The palm side of a prosthetic little finger is a bar that does two jobs: it presses on the object, and it pulls the fingertip into a curl.

Measured from the rear pin, with x toward the front pin:
- Both pins are 2 mm and 33.7 mm apart.
- Rear pin: held in a fork with 8.0 mm between its cheeks, whose ends have 4.2 mm radius. A steel link 0.91 mm thick shares this pin in the middle plane. Its end has 2.4 mm radius. It leaves toward the back of the hand, about 125 degrees from x with the finger straight and 91 degrees with the tip fully curled.
- Front pin: held in the fingertip, in a slot 5.9 mm wide, whose cheeks reach up to 5 mm behind the pin.
- The finger's upper bone lies 5 mm above the pins' line at mid-length.
- Pull between the pins: up to 160 N with a loaded bag, whose handle also presses with 25 N.
- A thin glove covers it. 150 a year.

This bar needs a soft outline toward the object and exact tongues at both ends. I print it in PA12 powder and size the two pin holes in a jig. They are printed at 1.6 mm and finish at 2.1 mm, so the drill has 0.25 mm a side to cut. Printed close to 2.1 mm, they would leave it almost nothing to cut and no way to correct their places.

The rear tongue is 7.6 mm wide, 0.2 mm a side in the fork. A 1.3 mm slot through it, open to the rear, lets the steel link share the pin and swing. The bar keeps its full width only from 4.7 mm ahead of the pin, clear of the fork's cheeks. The front tongue is 5.5 mm wide and carries the highest pressure: 160 / (2 x 5.5) = 15 MPa, which this nylon can bear.

Between the tongues the bar is 13.8 mm wide and about 7 mm deep. The palm side is rounded, so a handle doesn't meet an edge through the glove. The upper side is nearly flat and stands about 3 mm above the pins' line, leaving 2 mm under the bone.

The part in FreeCAD (millimetres):

```python
"""Little pad bar. Its origin is the fork pin, and X runs to its pin in the tip."""

import math
import FreeCAD as App
import Part
from FreeCAD import Vector

PIN = 2
RUN = 0.1  # play of a pin in a drilled running hole
PILOT = 0.5  # pin holes in nylon are drawn and printed this much under size, then drilled in a jig
RUNNING = RUN - PILOT

FINGER_LENGTH = 38.8  # knuckle to middle joint
FINGER_WIDTH = 14.8
FORK_ANGLE = 49  # of the cross link, under the first segment's line
PAD_PIN = (2.6, -5.7)  # from the middle joint

MIDDLE_TONGUE = 5.5
FORK_TONGUE = 7.6
PAD_WIDTH = 14.8
FORK_R = 4.2
CROSS_LINK = 12
CROSS_SLOT = 1.3


def polar(centre, radius, angle):
    return (centre[0] + radius * math.cos(math.radians(angle)), centre[1] + radius * math.sin(math.radians(angle)))


def prism(corners, along):
    return Part.Face(Part.makePolygon(corners + corners[:1])).extrude(along)


def running_total(steps):
    run = [0]
    for step in steps:
        run.append(run[-1] + step)
    return run


def locate(run, s):
    """The interval of run that holds s, and how far along it s lies."""
    i = min(sum(1 for r in run if r <= s) - 1, len(run) - 2)
    return i, (s - run[i]) / (run[i + 1] - run[i])


def section(row, count, seam):
    """A full-cornered oval across X, as one closed curve."""
    x, y0, y1, z0, z1, full, mid = row
    fine = []
    for k in range(721):
        c, s = math.cos(math.radians(seam + k / 2)), math.sin(math.radians(seam + k / 2))
        n, high = (full[0], z1 - mid) if s > 0 else (full[1], mid - z0)
        r = (abs(c) ** n + abs(s) ** n) ** (-1 / n)
        fine.append(Vector(x, (y0 + y1) / 2 + (y1 - y0) / 2 * r * c, mid + high * r * s))
    run = running_total((b - a).Length for a, b in zip(fine, fine[1:]))
    points = []
    for k in range(count):
        i, t = locate(run, run[-1] * k / count)
        points.append(fine[i] + (fine[i + 1] - fine[i]) * t)
    spline = Part.BSplineCurve()
    spline.interpolate(Points=points, PeriodicFlag=True, Parameters=[float(k) for k in range(count + 1)])
    return Part.Wire([spline.toShape()])


def curve(rows, steps):
    """The row at any distance along rows, on curves that never overshoot them."""
    flat = [(*r[:5], *r[5], r[6]) for r in rows]
    rates = [[(v - u) / h for u, v in zip(a, b)] for a, b, h in zip(flat, flat[1:], steps)]
    slopes = [rates[0], *([2 * p * q / (p + q) if p * q > 0 else 0 for p, q in zip(a, b)] for a, b in zip(rates, rates[1:])), rates[-1]]

    def row(s):
        k = 0
        while k < len(steps) - 1 and s > steps[k]:
            s, k = s - steps[k], k + 1
        t, h = s / steps[k], steps[k]
        r = [(1 + 2 * t) * (1 - t) ** 2 * a + t * (1 - t) ** 2 * h * p + t * t * (3 - 2 * t) * b + t * t * (t - 1) * h * q for a, b, p, q in zip(flat[k], flat[k + 1], slopes[k], slopes[k + 1])]
        return (*r[:5], (r[5], r[6]), r[7])
    return row


def body(rows, count=24, sections=22, seam=-90):
    """A smooth solid along X through rows (x, y0, y1, z0, z1, fullness, widest line)."""
    first, last = rows[0][0], rows[-1][0]
    row = curve(rows, [b[0] - a[0] for a, b in zip(rows, rows[1:])])
    fine = [row((last - first) * (1 - math.cos(math.pi * k / 300)) / 2) for k in range(301)]
    run = running_total(math.hypot(q[0] - p[0], 1.5 * max(abs(v - u) for u, v in zip(p[1:5], q[1:5]))) for p, q in zip(fine, fine[1:]))
    wires = []
    for k in range(sections):
        i, t = locate(run, run[-1] * k / (sections - 1))
        x = fine[i][0] + (fine[i + 1][0] - fine[i][0]) * t
        wires.append(section(row(x - first), count, seam))
    return Part.makeLoft(wires, True, False, False, 8)


fork_pin = polar((0, 0), CROSS_LINK, -FORK_ANGLE)
pad_pin = (FINGER_LENGTH + PAD_PIN[0], PAD_PIN[1])

length, half = math.dist(fork_pin, pad_pin), min(PAD_WIDTH, FINGER_WIDTH - 1) / 2
# the bar's half width follows the pad, not the finger's clearance
half = min(PAD_WIDTH, FINGER_WIDTH - 1) / 2
rows = [(-5, -half, half, -3.4, 3.4, (5, 2.6), 1.4), (length / 2, -half, half, -3.9, 3, (5, 2.5), 1.2), (length + 5, -half + 0.2, half - 0.2, -4.1, 2.5, (5, 2.5), 0.8)]
part = body(rows, count=32, sections=6, seam=90)

# side outline, with both ends rounded about their pins
tip_r, tip_z = 3.3, -0.7
tip_top = length - math.sqrt(tip_r ** 2 - (2.4 - tip_z) ** 2)


def side(x, z):
    return Vector(x, -12, z)


lower = [side(0, -3.6), side(0, -5), side(length, -5), side(length, tip_z - tip_r)]
upper = [side(tip_top, 2.4), side(length - 6, 2.4), side(length - 14, 5), side(0, 5), side(0, 3.6)]
edges = [Part.LineSegment(a, b).toShape() for a, b in zip(lower, lower[1:])]
edges.append(Part.Arc(lower[-1], side(length + tip_r, tip_z), upper[0]).toShape())
edges += [Part.LineSegment(a, b).toShape() for a, b in zip(upper, upper[1:])]
edges.append(Part.Arc(upper[-1], side(-3.6, 0), lower[0]).toShape())
part = part.common(Part.Face(Part.Wire(edges)).extrude(Vector(0, 24, 0)))

for s in (1, -1):
    fork_side = [(-8, FORK_TONGUE / 2), (FORK_R + 0.5, FORK_TONGUE / 2), (FORK_R + 0.5, 12), (-8, 12)]
    tip_side = [(length - 5.2, MIDDLE_TONGUE / 2), (length + 8, MIDDLE_TONGUE / 2), (length + 8, 12), (length - 7, 12)]
    for corners in (fork_side, tip_side):
        part = part.cut(prism([Vector(x, s * y, -8) for x, y in corners], Vector(0, 0, 16)))

slot = [(-6, -6), (1.6, -6), (3, 0), (5, 6), (-6, 6)]
part = part.cut(prism([Vector(x, -CROSS_SLOT / 2, z) for x, z in slot], Vector(0, CROSS_SLOT, 0)))

for x in (0, length):
    part = part.cut(Part.makeCylinder((PIN + RUNNING) / 2, 100, Vector(x, -50, 0), Vector(0, 1, 0)))

result = part
Part.show(result)
```
